A robot's lamp tower stands on four posts over this deck, and a laser scanner in front of them looks out just above it. From the centre, y rearward, the posts (22 mm across, M8 screws from below) are at (±100, −20) and (±100, 95); a front one can press with 360 N. The deck rests on two walls with M4 threads at x ±137, y 0 and ±80, and on four struts with M6 threads on radius 194, 55° either side of front and rear.

The scanner's head, 54 mm across, comes up at (0, −140), and its bracket hangs below on M4 screws at x ±44, y −94 and −186. A cable duct of 39.6 mm passes at (0, 120). Covers leave a radius of 209 mm, but only 199 mm straight ahead. The scanner sees 270°, all but the quarter behind it, where the posts and the duct stand. Its view begins 5 mm above the deck, and nothing may stand in it. 200 a year.

This is a flat plate with holes, so it is laser-cut from S235, then countersunk and tapped in a jig and powder coated. The outline is a circle of 204 mm radius with a flat at 197 mm in front, which clears the cover by about 2 mm there.

A front post stands 37 mm inside the wall's screws. 360 N × 37 mm = 13 N m, carried by a strip about 50 mm wide less the 9 mm screw hole. At 6 mm thickness that is 54 MPa; at 3 mm it would be four times as much and near yield. The 6 mm also gives the M4 threads for the scanner's bracket a good hold, without loose nuts on top.

The heads of the M6 and M4 screws are countersunk. An M6 cap head is 6 mm high, and two of those screws are in front, where they would stand in the scanner's view. The scanner's hole is 56 mm, 1 mm clear all round, and the duct's is 40 mm.

CAD program (CadQuery, mm):

```python
"""Lidar deck."""

import math
import cadquery as cq

SEAM_ANGLE = 55
SEAMS = (SEAM_ANGLE, 180 - SEAM_ANGLE, 180 + SEAM_ANGLE, -SEAM_ANGLE)
STRIP_SCREW_R = 194
FRAME_R, FRAME_FLAT = 204, 197
DECK_T = 6
DECK_SCREW_X = 137
DECK_SCREW_Y = 80
SLOT_POST_X = 100
SLOT_POST_Y = (-20, 95)
DUCT_Y = 120
DUCT_HOLE = 40
LIDAR_Y = -140
LIDAR_HEAD_D = 54
CRADLE_SCREW = (44, 46)
CLEARANCE = {2.2: 2.5, 2.9: 3.2, 3: 3.4, 4: 4.5, 5: 5.5, 6: 6.6, 8: 9}
SINK = 2.24


def around(r, angle):
    return r * math.sin(math.radians(angle)), -r * math.cos(math.radians(angle))


def ring_of(r, angles):
    return [around(r, a) for a in angles]


def grid(pitch, x=0, y=0):
    """The corners of a rectangle about x, y; two points where one pitch is 0."""
    return sorted({(x + i * pitch[0] / 2, y + j * pitch[1] / 2) for i in (-1, 1) for j in (-1, 1)})


def both_sides(points):
    return [(side * x, y) for side in (1, -1) for x, y in points]


DECK_POINTS = both_sides([(DECK_SCREW_X, y) for y in (-DECK_SCREW_Y, 0, DECK_SCREW_Y)])
STRIP_POINTS = ring_of(STRIP_SCREW_R, SEAMS)
CRADLE_POINTS = grid((2 * CRADLE_SCREW[0], 2 * CRADLE_SCREW[1]), 0, LIDAR_Y)
SLOT_POST_POINTS = both_sides([(SLOT_POST_X, y) for y in SLOT_POST_Y])

flat_x = math.sqrt(FRAME_R**2 - FRAME_FLAT**2)

deck = (
    cq.Workplane("XY")
    .moveTo(-flat_x, -FRAME_FLAT)
    .threePointArc((0, FRAME_R), (flat_x, -FRAME_FLAT))
    .close()
    .extrude(DECK_T)
    .faces(">Z")
    .workplane(origin=(0, 0, DECK_T))
    .tag("top")
    .pushPoints([(0, LIDAR_Y)])
    .hole(LIDAR_HEAD_D + 2)
    .workplaneFromTagged("top")
    .pushPoints([(0, DUCT_Y)])
    .hole(DUCT_HOLE)
    .workplaneFromTagged("top")
    .pushPoints(SLOT_POST_POINTS)
    .hole(CLEARANCE[8])
    .workplaneFromTagged("top")
    .pushPoints(CRADLE_POINTS)
    .hole(4)
    .workplaneFromTagged("top")
    .pushPoints(DECK_POINTS)
    .cskHole(CLEARANCE[4], SINK * 4, 90)
    .workplaneFromTagged("top")
    .pushPoints(STRIP_POINTS)
    .cskHole(CLEARANCE[6], SINK * 6, 90)
)

result = deck
```
